To read a robot joint's output angle, a magnet ring of 26 × 40 × 1 has to turn with a 19.97 mm tube, its front face at z = 0 and a sensor board with a 27 mm hole behind it at −2.3 to −3.3. The tube has a stop ring, 22.2 mm outside, whose rear face is at z = −0.7, and a 1.2 mm cross hole at −3.6 that fixes the angle; another board starts at −7.3. In front, a 23 mm shaft end at z = 0.2 and a disc at z = 1.4 with a 41 mm rim around it spin at up to 4,140 rpm and must never be touched, and the yearly number is 1,000.

The magnet's height decides the sensor gap, so the hub takes it from the tube's stop ring: a recess in its front has a floor at −0.7 that lands there. The same stop keeps the flange, 1 mm thick, 0.4 behind the spinning disc. The recess is 23.8 wide and clears the shaft end by 0.4.

It is turned from 6061, which leaves the magnets' field alone, with bore and magnet seat in one chucking so that the ring runs true. The sleeve is 25.95 outside, which centres the glued ring and passes the sensor board's hole with 0.5 to spare. It ends at −5.8, 1.5 before the next board.

An M2 cross thread at −3.6 takes a cone-point screw that finds the tube's hole. The 20 mm bore leaves 0.03 for a bond.

CAD program (build123d, mm):

```python
"""Encoder hub."""

from build123d import *

LEAD = 0.3  # lead-in on seats, pilots and holes
TUBE_D = 20
STUB_D = 23
STUB_L = 1.2
DRIVER_T = 1.6
SENSOR_T = 1
STANDOFF_H = 4
CHIP_H, SENSE_GAP, TRACK_T = 0.9, 0.4, 1
OUTPUT_TRACK = (26, 40)
HUB_FLANGE_T, HUB_SLEEVE_L, HUB_GAP = 1, 5.8, 0.4
STOP_T = 0.5
SET_SCREW_DOWN = 3.6
BOND = 0.05  # play of a glued ring
XT30_H = 9.5
Z_DRIVER = XT30_H
Z_SENSOR = Z_DRIVER + DRIVER_T + STANDOFF_H
Z_TRACK = Z_SENSOR + SENSOR_T + CHIP_H + SENSE_GAP
Z_HUB = Z_TRACK + TRACK_T
Z_NUT_BACK = Z_HUB + HUB_FLANGE_T + HUB_GAP
Z_SHAFT_END = Z_NUT_BACK - STUB_L
Z_STOP = Z_SHAFT_END - HUB_GAP - STOP_T


def broken(corners):
    """Corners (diameter, z) or (diameter, z, chamfer) of a closed half section, as points (radius, z)."""
    points = []
    for before, (d, z, *size), after in zip(corners[-1:] + corners[:-1], corners, corners[1:] + corners[:1]):
        here = Vector(d / 2, z)
        for other in (before, after) if size else (None,):
            p = here + (Vector(other[0] / 2, other[1]) - here).normalized() * size[0] if other else here
            points.append((p.X, p.Y))
    return points


def half_section(corners):
    with BuildSketch(Plane.XZ) as sketch:
        Polygon(*broken(corners), align=None)
    return sketch.sketch


HUB_RECESS_D, HUB_FLOOR = STUB_D + 2 * HUB_GAP, Z_STOP - Z_HUB
HUB = [
    (TUBE_D, -HUB_SLEEVE_L, LEAD), (OUTPUT_TRACK[0] - BOND, -HUB_SLEEVE_L, LEAD), (OUTPUT_TRACK[0] - BOND, 0), (OUTPUT_TRACK[1], 0),
    (OUTPUT_TRACK[1], HUB_FLANGE_T, 0.2), (HUB_RECESS_D, HUB_FLANGE_T, LEAD), (HUB_RECESS_D, HUB_FLOOR), (TUBE_D, HUB_FLOOR, LEAD)]

with BuildPart() as hub:
    revolve(half_section(HUB), Axis.Z)
    with Locations(Pos(0, 0, -SET_SCREW_DOWN) * Rot(0, 90, 0)):
        Cylinder(2 / 2, OUTPUT_TRACK[0], align=(Align.CENTER, Align.CENTER, Align.MIN), mode=Mode.SUBTRACT)  # M2

result = hub.part
```
